Six of the twelve rollers on a camera carriage must be adjustable, to take up play against drawn rail tubes whose size varies, and 360 of these adjusters are needed a year. The roller is 16 mm wide and turns on a 10 × 26 × 8 ball bearing centred in it, whose inner ring is 15.1 mm across; behind the bearing is a 6 mm long spacer of 10 mm bore, then the housing, and an M6 screw clamps the stack. A fitter must be able to turn the adjuster with a common spanner and hold it while tightening the screw, but it may stand no more than 7 mm out of the roller's face; a roller may carry 160 N.

Turning an off-centre hole round a fixed screw moves the roller sideways. A 0.75 mm offset gives 1.5 mm of adjustment in all.

The spigot is 9.98 mm across and 13.8 mm long. That is 0.2 mm less than bearing and spacer together, so the screw clamps the inner ring and not the bush. With a 6.2 mm hole, the thinnest wall is 1.1 mm; that limits the offset. The fillet under an M6 cap screw's head may be 6.8 mm across, 0.6 mm too wide for the head to seat flat on a sharp-edged hole, so the hole's mouth is countersunk to 7 mm across.

The bearing lies 4 mm deep in the roller. A neck 14 mm across and 4.5 mm long bears on the inner ring only and lifts the hexagon 0.5 mm clear of the roller's face. The hexagon is 12 mm across flats and 5 mm high, so the bush stands 5.5 mm out.

Free-cutting 303 stainless needs no plating that would spoil the fit. The bush is turned from bar, the hexagon milled, and the hole drilled and countersunk in a jig that sets the offset.

The model, in CadQuery:

```python
"""Eccentric bush. z = 0 is its seat on the bearing's inner ring, 4 mm inside the roller's face; +z points out of the roller."""

import math
import cadquery as cq

ROLLER_BEARING = (10, 15.1, 26, 8)
SPACER = (14, 6)
BUSH_FLANGE = (12, 5)
ECCENTRIC = 0.75
BUSH_NECK = 4.5

BUSH_L, BUSH_D, BUSH_BORE, BUSH_TOP = SPACER[1] + ROLLER_BEARING[3] - 0.2, ROLLER_BEARING[0] - 0.02, 6.2, BUSH_NECK + BUSH_FLANGE[1]
BUSH_MOUTH = 7  # clears the fillet under the screw's head, which may be 6.8 across

# a spanner on its hexagon brings the roller up to the tube, and holds it while the screw is tightened
bush = cq.Workplane("XY").circle(BUSH_D / 2).extrude(-BUSH_L).faces("<Z").edges().chamfer(0.3)
neck = cq.Workplane("XY").circle(SPACER[0] / 2).extrude(BUSH_NECK)
flange = (
    cq.Workplane("XY")
    .workplane(offset=BUSH_NECK)
    .polygon(6, BUSH_FLANGE[0] / math.cos(math.pi / 6))
    .extrude(BUSH_FLANGE[1])
)
bush = (
    bush.union(neck)
    .union(flange)
    .faces(">Z")
    .workplane(origin=(0, 0, BUSH_TOP))
    .pushPoints([(ECCENTRIC, 0)])
    .cskHole(BUSH_BORE, BUSH_MOUTH, 90)
)

result = bush
```
